An indoor air conditioner needs its front body: it lets room air in at the top and surrounds the outlet below. All positions are x/y/z in mm from wall, mid-length and underside.

- Rear body: joins at x 62, outline 800x283; its top is open over y ±378.5, and this piece covers it back to x 0.5; barbs hold the top at y −290, −70, 230; 14 mm wide windows at y ±75 let the strip under the outlet rest on its floor; a screw post ends at 191/−382/88.
- Front panel: swings 80° up about 164/±360/264 on 15 mm wide arms, whose ribs reach in to x 194.5 and down to z 181, must stay up, and latches at 184/±358/73.
- Two filters, 298x193x2: slide out forward at z 256, centred on y −187.5 and 125.5.
- Control box, y 306–385, z 82–240: serviced from the front; its screw post for this piece ends at 191/297/88.
- Outlet: y ±338, x 94–174.5. The flap turns about 120/–/22; its rear edge sweeps a 30 mm radius.
- Light guide: blades pass through 14x2.4 windows at y 364, z 27 and 33.5; it is fixed at 149/376.5/37.

Yearly need: 200,000.

The outlet nearly cuts this piece in two, and that settles the moulding. It is HIPS with a 3 mm wall, filled from one sprue behind the panel. A 13 mm web between the filter slots feeds the top. A 2 mm strut at y −23 feeds the strip under the outlet and ties it to the upper lip; it arches at a radius of 31.3 to clear the flap's rear edge.

The top has 112 slots of 9.5 x 72 mm, about 0.077 m² of opening. Rails under them carry the filters, which leave through two slots in the front. A window in front of the box gives access to it.

Each hinge pocket holds a 6 mm pin, a sprung tongue that props the open panel and a pair of horns that stop it at 80°. Ledges 2 mm thick take the panel's catches. The panel covers the slots, the window and the screw wells.

CAD program (CadQuery, mm):

```python
"""Front frame."""

from math import cos, hypot, radians, sin, sqrt, tan
import cadquery as cq

HALF, FRONT_HALF, HEIGHT, SEAM = 400, 394, 283, 62
WALL, FRAME_WALL, EDGE, DRAFT = 2.5, 3, 5, 0.6
SLOPE = tan(radians(DRAFT))
BELLY, BELLY_R, CREASE_X = (59.5, 180), 180, 187
BOW, BOW_R, BROW_Z = (-500, 178), 703, 269
OUTLET_HALF, OUTLET_X, LIP_LINE_X = 338, (94, 174.5), 179.5
RECESS_X, RECESS_Z = 185, 75
LAMP_X, LAMP_Y, LAMP_Z, LAMP_WINDOW = 147, 364, (27, 33.5), (14, 2.4)
GRILLE_X, GRILLE_HALF, GRILLE_PITCH, GRILLE_ROWS, GRILLE_COLUMNS, TONGUE_HALF = 4.3, 308, 12.5, 14, 8, 378
STRUT_Y = -23
STRUT = 2
GUIDE_PLATE = 2
GUIDE_SCREW = (376.5, 37)
PANEL_Z = (74, 274)
HINGE, HINGE_Y, HINGE_PIN, HINGE_WIDTH, PANEL_OPEN, ARM_BACK, HORN_Z = (164, 264), 360, 6, 16, 80, 6.6, 289
CATCH_Y, CATCH_X, CATCH_WIDTH, NOSE, DETENT_ROOT, ARM_RIB_X = 358, 184, 12, (156.7, 253.2), 182, 194.5
PIVOT = (120, 22)
MIDDLE = -31
FILTER_Z = 256
FILTER_WIDTH = 298
FILTER_PITCH = 313
FILTER_Y = [MIDDLE - FILTER_PITCH / 2, MIDDLE + FILTER_PITCH / 2]
FOOT_Y = (-75, 75)
BOX_Y = (306, 385)
BOX_Z = (82, 240)
BOX_MID = sum(BOX_Y) / 2
SMALL_PILOT = 2.3
FRAME_SCREWS, FRAME_SCREW_X = [(-382, 88), (297, 88)], 191
X = cq.Vector(1, 0, 0)
Y = cq.Vector(0, 1, 0)
FRONT = (1, 0)
BACK = (-1, 0)
DOWN = (0, -1)


def section(plane, corners):
    """A closed wire through corners. A corner written as a list lies on an arc between its neighbours."""
    wire = plane.moveTo(*corners[0])
    via = None
    for corner in corners[1:]:
        if isinstance(corner, list):
            via = tuple(corner)
        elif via:
            wire = wire.threePointArc(via, corner)
            via = None
        else:
            wire = wire.lineTo(*corner)
    return wire.close()


def ahead(at, normal):
    """The space ahead of a plane."""
    return cq.Workplane(cq.Plane(at, normal=normal)).rect(2000, 2000).extrude(1000)


def bar(shape, y0, y1, root=(0, 0), opens=(0, 0)):
    """A section in x and z that runs from y0 to y1 at root; its ends spread by the draft toward opens."""
    body = section(cq.Workplane("XZ", origin=(0, y0 - 5, 0)), shape).extrude(-(y1 - y0 + 10))
    for y, way in ((y0, 1), (y1, -1)):
        body = body.intersect(ahead((root[0], y, root[1]), (opens[0] * SLOPE, way, opens[1] * SLOPE)))
    return body


def peg(at, way, d, length, draft=0):
    """A round of diameter d at its start, which grows by its draft."""
    if draft:
        return cq.Solid.makeCone(d / 2, d / 2 + length * tan(radians(draft)), length, cq.Vector(*at), way)
    return cq.Solid.makeCylinder(d / 2, length, cq.Vector(*at), way)


def pilot(at, way, d, depth):
    """A cored hole for a tapping screw."""
    return peg(at, way, d, depth, -DRAFT)


def pad(at, size, length):
    """A rectangle at its start, which grows by its draft along x. size is (y, z)."""
    growth = 2 * length * SLOPE
    return (
        cq.Workplane("YZ", origin=at)
        .rect(*size)
        .workplane(offset=length)
        .rect(size[0] + growth, size[1] + growth)
        .loft()
    )


def block(xs, ys, zs):
    size = [max(v) - min(v) for v in (xs, ys, zs)]
    return cq.Workplane("XY").box(*size, centered=False).translate((min(xs), min(ys), min(zs)))


def belly(x, inset=0):
    return x, BELLY[1] - sqrt((BELLY_R - inset) ** 2 - (x - BELLY[0]) ** 2)


def bow(z):
    return BOW[0] + sqrt(BOW_R**2 - (z - BOW[1]) ** 2), z


def turned(point, angle, about=(0, 0)):
    x, z, a = point[0] - about[0], point[1] - about[1], radians(angle)
    return about[0] + x * cos(a) - z * sin(a), about[1] + x * sin(a) + z * cos(a)


def shifted(origin, step, angle=0):
    return turned((origin[0] + step[0], origin[1] + step[1]), angle, origin)


def at_y(point, y):
    return point[0], y, point[1]


HINGE_STOP = [shifted(HINGE, (along, ARM_BACK + 0.05), PANEL_OPEN) for along in (7, 26)]


def toward(centre, r, point):
    """The point of a circle that lies toward another point."""
    x, z = point[0] - centre[0], point[1] - centre[1]
    scale = r / hypot(x, z)
    return centre[0] + x * scale, centre[1] + z * scale


def beside(a, b, distance):
    """The ends of the line from a to b, moved to its left."""
    x, z = b[0] - a[0], b[1] - a[1]
    scale = distance / hypot(x, z)
    return [(p[0] - z * scale, p[1] + x * scale) for p in (a, b)]


def crossing(a, b, centre, r, way):
    """Where the line from a to b enters a circle (way -1) or leaves it (way 1)."""
    length = hypot(b[0] - a[0], b[1] - a[1])
    ux, uz = (b[0] - a[0]) / length, (b[1] - a[1]) / length
    x, z = centre[0] - a[0], centre[1] - a[1]
    along = x * ux + z * uz + way * sqrt(r**2 - (x * uz - z * ux) ** 2)
    return a[0] + along * ux, a[1] + along * uz


def meeting(a, ra, b, rb):
    """Where two circles meet, to the left of the line from a to b."""
    x, z = b[0] - a[0], b[1] - a[1]
    d = hypot(x, z)
    along = (ra**2 - rb**2 + d**2) / (2 * d)
    across = sqrt(ra**2 - along**2)
    return a[0] + (along * x - across * z) / d, a[1] + (along * z + across * x) / d


def rounding(centre, r, start, end):
    """The corners of an arc from start to end."""
    middle = (start[0] + end[0]) / 2, (start[1] + end[1]) / 2
    return [start, list(toward(centre, r, middle)), end]


def cabinet(inset=0):
    """The outside of the front frame, or the room inside it."""
    brow = cq.Edge.makeThreePointArc(cq.Vector(*bow(BROW_Z)), cq.Vector(140, 278.3), cq.Vector(SEAM, HEIGHT))
    top, top_r = brow.arcCenter().toTuple()[:2], brow.radius()
    # Centres of the rounds at the crease, above it and at the brow
    face = beside(belly(CREASE_X), bow(RECESS_Z + 1), 8)
    low = crossing(*face, BELLY, BELLY_R - 8, -1)
    middle = crossing(*face, BOW, BOW_R - 8, 1)
    high = meeting(BOW, BOW_R - 8, top, top_r - 8)

    r, belly_r, bow_r, top_r = 8 - inset, BELLY_R - inset, BOW_R - inset, top_r - inset
    floor = beside((-20, -1), belly(SEAM), inset)
    roof = beside((SEAM, HEIGHT), (-20, HEIGHT + 1.1), inset)
    face = beside(low, middle, -r)
    corners = [
        floor[0],
        crossing(*floor, BELLY, belly_r, 1),
        list(toward(BELLY, belly_r, belly(139))),
        *rounding(low, r, toward(BELLY, belly_r, low), face[0]),
        *rounding(middle, r, face[1], toward(BOW, bow_r, middle)),
        list(toward(BOW, bow_r, bow(175))),
        *rounding(high, r, toward(BOW, bow_r, high), toward(top, top_r, high)),
        list(toward(top, top_r, (140, 278.3))),
        crossing(*roof, top, top_r, 1),
        roof[1],
    ]
    body = section(cq.Workplane("XZ", origin=(0, HALF + 10, 0)), corners).extrude(2 * (HALF + 10))
    for side in (-1, 1):
        body = body.intersect(ahead((SEAM, side * (HALF - inset), 0), (FRONT_HALF - HALF, side * (SEAM - bow(BOW[1])[0]), 0)))
    body = body.edges().filter(lambda e: abs(e.Center().y) > 300 and e.Center().x > 0).fillet(EDGE - inset)
    recess = [(RECESS_X - inset, 53.5 - inset), (215, 52.5 - inset), (215, RECESS_Z + 1 + inset), (RECESS_X - inset, RECESS_Z + inset)]
    return body.cut(bar(recess, -OUTLET_HALF - inset, OUTLET_HALF + inset, (RECESS_X, 0), FRONT))


def hinge_pocket(y):
    """The room that a hinge arm swings in. Its floor ends in the detent's nose."""
    corners = [(210, 247.5), (NOSE[0] + 0.3, 248.2), NOSE, shifted(HINGE, (0, -3.5)), shifted(HINGE, (0, 3.5)), *HINGE_STOP, (210, 292)]
    return bar(corners, y - HINGE_WIDTH / 2, y + HINGE_WIDTH / 2, HINGE, FRONT)


def strut():
    """. It arches over the flap's heel, and ties the strip under the outlet to the upper lip; in the mould it feeds that strip."""
    heel = [shifted(PIVOT, (31.3, 0), angle) for angle in (121, 180)]
    shape = [(184, 55.8), (103, 54.9), [86, 43], (80.5, 25), (80, 3), (OUTLET_X[0] - 1, 4.5), (OUTLET_X[0], 5.5), list(heel[1]), heel[0], (118, heel[0][1]), (170, 41.5), (173.5, 42.5), (184, 52.5)]
    return bar(shape, STRUT_Y - STRUT / 2, STRUT_Y + STRUT / 2, (80, 0), (0.85, 0))


inside = cq.Workplane("XY")
# Filter rails; the middle one has a lip for each filter
for y, width in ((MIDDLE - GRILLE_HALF, 11), (MIDDLE, 21), (MIDDLE + GRILLE_HALF, 11)):
    inside = inside.union(pad((110, y, 273), (1.2, 36), 95))
    inside = inside.union(pad((110, y, FILTER_Z - 1.9), (width, 1.2), 95))
for s in (-4.8, 4.8):
    inside = inside.union(pad((110, MIDDLE + s, FILTER_Z), (1.2, 3.4), 95))
# Hinge pockets, each with a detent tongue that holds the panel open
for y in (-HINGE_Y, HINGE_Y):
    y0, y1 = y - HINGE_WIDTH / 2, y + HINGE_WIDTH / 2
    cheek = [(205, 244.7), (DETENT_ROOT, 245), (DETENT_ROOT - 1, 256), (156, 257), (137, 272), (137, 285), (205, 285)]
    tongue = [(DETENT_ROOT, 245), (153.5, 245.3), (153.5, NOSE[1]), NOSE, (DETENT_ROOT, 252)]
    inside = (
        inside.union(bar(cheek, y0 - 2.2, y1 + 2.2, HINGE, FRONT))
        .cut(bar([(130, 250), (170, 250), (170, 290), (130, 290)], y0, y1, HINGE, BACK))
        .union(bar(tongue, y0 + 0.4, y1 - 0.4, HINGE, FRONT))
    )
for y in (-CATCH_Y, CATCH_Y):  # ledges for the panel's catches
    inside = inside.union(pad((CATCH_X, y, PANEL_Z[0] - 1.5), (CATCH_WIDTH + 2, 2), 14))
for s in FRAME_SCREWS:
    inside = inside.union(peg((FRAME_SCREW_X, *s), X, 13, 10, 1))
inside = inside.union(peg((LAMP_X + GUIDE_PLATE, *GUIDE_SCREW), X, 5.8, 25, DRAFT))  # boss for the light guide
inside = inside.cut(pilot((LAMP_X + GUIDE_PLATE, *GUIDE_SCREW), X, SMALL_PILOT, 12))
inside = inside.intersect(cabinet(1))

part = (
    cabinet()
    .cut(cabinet(FRAME_WALL))
    .cut(block((-30, SEAM), (-410, 410), (-10, 270)))
    .cut(block((-30, 0.5), (-410, 410), (0, 290)))
)
for side in (-1, 1):
    part = part.cut(block((-30, SEAM), (side * TONGUE_HALF, side * 410), (0, 290)))
part = part.union(inside)
for y in FOOT_Y:  # ribs that rest on the rear body's floor
    for s in (-4, 4):
        part = part.union(bar([(54, 2.5), (SEAM, 2.1), (93.5, 4.6), (93.5, 5.6), (54, 5.2)], y + s - 0.6, y + s + 0.6, (54, 0), FRONT))
for y in (-HINGE_Y, HINGE_Y):
    horn = [(138, 277), (165, 274), (165, HORN_Z), (158, HORN_Z)]  # the open panel's stop
    for s in (-6.5, 6.5):
        part = part.union(bar(horn, y + s - 1.1, y + s + 1.1, (0, HORN_Z), DOWN))
    part = (
        part.cut(hinge_pocket(y))
        .cut(pad((ARM_RIB_X - 1, y, 210), (HINGE_WIDTH - 1, 80), 12))
        .union(peg(at_y(HINGE, y - HINGE_WIDTH / 2 - 1), Y, HINGE_PIN, HINGE_WIDTH + 2))
    )

# Outlet, the line along its upper lip, and the indicator windows
top, line = belly(OUTLET_X[1]), belly(LIP_LINE_X)
outlet = [(OUTLET_X[0], -5), (200, -5), (200, top[1] + 0.5), (OUTLET_X[0], top[1] - 1.6)]
part = part.cut(bar(outlet, -OUTLET_HALF, OUTLET_HALF, (OUTLET_X[0], 0), FRONT))
part = part.cut(pad((line[0] - 1, 0, line[1] - 0.6), (2 * OUTLET_HALF, 1.2), 5))
for side in (-1, 1):
    lip_end = [belly(OUTLET_X[1] - 1, 0.7), belly(LIP_LINE_X - 0.5, 0.7), (190, line[1] - 0.5), (190, 30)]
    part = part.cut(bar(lip_end, side * OUTLET_HALF - 0.5, side * OUTLET_HALF + 0.5))
for z in LAMP_Z:
    part = part.cut(pad((LAMP_X - 1, LAMP_Y, z), LAMP_WINDOW, 30))
part = part.union(strut())

# Intake grille
column = 2 * GRILLE_HALF / GRILLE_COLUMNS
grille = (
    cq.Workplane("XY", origin=(GRILLE_X, MIDDLE - GRILLE_HALF + 2.5, 268))
    .rarray(GRILLE_PITCH, column, GRILLE_ROWS, GRILLE_COLUMNS, center=False)
    .rect(GRILLE_PITCH - 3, column - 5, centered=False)
    .extrude(20)
)
part = part.cut(grille)

# Behind the panel: filter slots, the service window, catch slots and screw wells
for y in FILTER_Y:
    part = part.cut(pad((190, y, FILTER_Z + 1.5), (FILTER_WIDTH + 1.8, 3.4), 15))
part = part.cut(pad((190, BOX_MID, sum(BOX_Z) / 2), (BOX_Y[1] - BOX_Y[0] + 2, BOX_Z[1] - BOX_Z[0] + 2), 15))
for y in (-CATCH_Y, CATCH_Y):
    part = part.cut(pad((189, y, PANEL_Z[0] + 2.9), (CATCH_WIDTH + 1.5, 6.2), 10))
for s in FRAME_SCREWS:
    part = part.cut(peg((FRAME_SCREW_X + WALL, *s), X, 8.5, 10, 1))
    part = part.cut(peg((FRAME_SCREW_X, *s), X, 4.5, 5))

result = part
```
